- Carries one end of one of the two pivot pins from which a whole subsea vehicle hangs. A second plate carries the other end.
- Origin on the pin's axis; x fore and aft, z up, y outboard.
- Pin: 35 mm, along y.
- Supports: two upright 60 × 60 aluminium tubes centred at x = ±153, with tops at z = −52 and outer walls from y = 1 to 11. A 40 mm high block on each has its side face at y = 0.
- The swinging lift fitting stays inboard of y = −0.5.
- A foam float begins at y = 16.
- Worst load on this plate: 34 kN upward at the pin (twice the static weight, cable 15 degrees off), and with it 5 kN sideways, along the pin (a quarter of 2 × 3.9 t × 9.81 × sin 15°, as each pin has two plates).
- Salt water. 12 a year.

There are 16 mm between the support blocks and the foam, so the plate is 15 mm thick and takes its strength from height. It is 366 × 90 mm, which covers both tubes fully and stands over their outer walls.

Treated as a beam resting on the tubes' inner edges, 246 mm apart, it bends by 34 × 246 / 4 = 2.1 kN·m. At the pin hole that is about 130 MPa. The sideways load bends it across its thickness, with its ends held by the welds: 5 × 246 / 8 = 0.15 kN·m, or 75 MPa more at the hole, about 205 in all. The hole lies away from the welds, where 6061-T6 still yields at about 240. Beside the welds, where it yields at only about 115, the two loads together give some 100 MPa with the ends held, so there is little to spare. The pin bears on 35 × 15 mm with 65 MPa, and 20.5 mm of metal remains above the hole.

The outline is laser-cut, with 5 mm radii at the upper corners. It is welded to tubes and blocks, which pulls it about, so the hole is reamed afterwards in line with the other plate's. It is painted with the frame.

CAD program (build123d, mm):

```python
"""Top beam."""

from build123d import *

TUBE = 60
COLUMN_DX = 153
COLUMN_TOP = 1700
TOP_BEAM_H = 90
PIVOT_Z = 1752
LIFT_PIN = 35
CHEEK_T = 15


def outline(*corners):
    """A polygon; a corner with a third number is rounded to that radius."""
    with BuildSketch() as sketch:
        Polygon(*[c[:2] for c in corners], align=None)
        for x, y, *radius in corners:
            if radius:
                fillet(sketch.vertices().sort_by_distance((x, y, 0))[0], radius[0])
    return sketch.sketch


def beam_plate(*crown):
    """Drawn lying flat: the origin is on the pin's axis, y is up (the brief's z), and z runs through the thickness.

    crown takes further corners for one half of the top edge; this plate has none.
    """
    end, low = COLUMN_DX + TUBE / 2, COLUMN_TOP - PIVOT_Z
    half = [(end, low), (end, low + TOP_BEAM_H, 5), *crown]
    with BuildPart() as plate:
        extrude(outline(*half, *[(-x, *rest) for x, *rest in reversed(half)]), CHEEK_T)
        Hole(LIFT_PIN / 2)
    return plate.part


result = beam_plate()
```
